A servo's wire moves each aileron and the rudder of a drone through this lever, which is glued into the foam surface. Measure from the hinge axis, aft and down, in mm. The glue face in the foam lies 1.5 below the axis, and the surface is at least 30 long behind the axis. The wire runs fore and aft, 15 below the axis, and ends in a connector whose 2 mm stud must swivel in the lever; an M2 nut keeps it there. The servo pulls or pushes with up to 23 N, and the surface swings as far as 25° either way. Play here shows directly as flutter-prone slop at the surface. Three in each aircraft make 1,800 a year.

At 1,800 a year a small injection mould pays, and PA6 is tough and lets a metal stud swivel without grease. The blade is 2 mm thick. Its hole lies straight below the hinge axis, 15 mm down, so equal strokes of the wire give equal throws both ways.

The hole sets the play, so I don't rely on the mould for it. It is drilled and reamed to 2.05 mm. The 0.05 mm over the stud is 0.05 / 15 rad, or 0.2° at the surface. A 3.5 mm radius round the hole leaves about 2.5 mm of nylon.

The blade widens from the hole to some 20 mm at the foot. There 23 N on a 12 mm lever gives only 2 MPa. The foot, 22 × 8 × 1.6 mm, spreads the pull over the foam, and starts 3 mm behind the axis, clear of the surface's nose.

CAD program (CadQuery, mm):

```python
"""Horn."""

import cadquery as cq

HORN_R, HORN_T, HORN_FOOT, HORN_EYE = 15, 2, (3, 25, 8), 3.5  # reach, thickness, foot (from, to, width), radius round its hole
HORN_SEAT, HORN_FOOT_T = -1.5, 1.6  # the foot's upper face and its thickness
HORN_HOLE = 2.05  # reamed: the connector's stud swivels in it, and its play is the surface's

start, end, width = HORN_FOOT
horn = (
    cq.Workplane("XZ")
    .polyline([(start, HORN_SEAT - 1), (-HORN_EYE + 0.3, 1.4 - HORN_R), (HORN_EYE - 1, -HORN_R - 2.4), (end - 2, HORN_SEAT - 1)])
    .close()
    .extrude(HORN_T / 2, both=True)
    .moveTo(0, -HORN_R)
    .circle(HORN_EYE)
    .extrude(HORN_T / 2, both=True)
    .moveTo(0, -HORN_R)
    .circle(HORN_HOLE / 2)
    .extrude(HORN_T, both=True, combine="cut")
)
foot = (
    cq.Workplane("XZ")
    .moveTo((start + end) / 2, HORN_SEAT - HORN_FOOT_T / 2)
    .rect(end - start, HORN_FOOT_T)
    .extrude(width / 2, taper=0.5)
    .mirror("XZ", union=True)
)

result = horn.union(foot)
```
